- Holds one guide block of a telescopic mast's moving stage on the left leg.
- Datum: on the leg's front face, behind the block's middle; x runs right, y up.
- The leg is a tube with 3 mm walls. Its flat front runs from x = −36 to −4, so the block stands half beside it.
- Block: 44 mm wide, 77.5 long, its bolted middle 50.5 long. Its face is 9 mm in front of the leg, and four M5 threads, 6 mm deep, lie at x = ±16, y = ±18. Screws come from behind; the two at x = −16 pass, heads and all, through 10 mm holes in both walls of the leg.
- Four such blocks on the mast must share one plane.
- Upper stop: on the lower of the two left blocks, a 16 mm peg on the stage, its end 4 mm in front of the leg, rises at x = −19 and must be stopped below the block's end. It pushes with up to 0.65 kN.
- The block presses or pulls with about 0.4 kN.
- 600 a year.

The block overhangs the leg, so it needs a plate that reaches past the tube. The seat is laser-cut from 10 mm S235, 65 x 80 mm, and milled to 9 mm. It starts at the edge of the tube's flat, x = −36, and ends at x = 29, beyond the block's edge.

Straight tubes and welds do not give one plane. All four seats are therefore welded first, then milled together and drilled in one jig. Their faces stay free of paint, which would upset the fit.

The plate is not centred on the block. It ends 29 mm above the middle, enough for the bolted part, but reaches 51 mm below it. The block's end cap is at 38.75 mm, so the peg meets solid steel 12 mm before it could touch the cap.

Clearance holes of 5.5 mm take M5 x 14 screws: 9 mm of plate and 5 mm of thread.

CAD program (build123d, mm):

```python
"""Left seat. z runs backward: the face on the leg is z = 0, and the block lies toward -z."""

from build123d import *

TUBE_R = 4
BLOCK_HOLES = [(a, b) for a in (-18, 18) for b in (-16, 16)]  # along, across
MAST_X = 90
UPRIGHT_W = 40
MAST_OUTSIDE = MAST_X + UPRIGHT_W / 2
SEAT_T, SEAT_W, SEAT_H, SEAT_BELOW = 9, 65, 80, 51  # plates under the blocks
STAGE_RAIL_X = 70
CLEAR = {3: 3.4, 4: 4.5, 5: 5.5, 6: 6.6, 8: 9, 10: 11, 12: 12.5}
PX = (1, 0, 0)
PY = (0, 1, 0)
PZ = (0, 0, 1)
CUT = Mode.SUBTRACT


def facing(at, way, across=None):
    """A place whose z points along way and whose x points along across."""
    return Plane(at, across or (PY if abs(way[0]) > 0.9 else PZ if way[0] else PX), way).location


def block(x0, x1, y0, y1, z0, z1, mode=Mode.ADD):
    with Locations(((x0 + x1) / 2, (y0 + y1) / 2, (z0 + z1) / 2)):
        Box(abs(x1 - x0), abs(y1 - y0), abs(z1 - z0), mode=mode)


def barrel(d, z0, z1, mode=Mode.ADD):
    with Locations((0, 0, (z0 + z1) / 2)):
        Cylinder(d / 2, abs(z1 - z0), mode=mode)


def holes(points, way, d, depth):
    """Holes in the face that looks along way."""
    with Locations(*[facing(p, way) for p in points]):
        barrel(d, 0, -depth, CUT)


side = -1

edge = MAST_OUTSIDE - TUBE_R - STAGE_RAIL_X
with BuildPart() as seat:
    block(side * (edge - SEAT_W), side * edge, -SEAT_BELOW, SEAT_H - SEAT_BELOW, -SEAT_T, 0)
    holes([(b, a, 0) for a, b in BLOCK_HOLES], PZ, CLEAR[5], SEAT_T)

result = seat.part
```
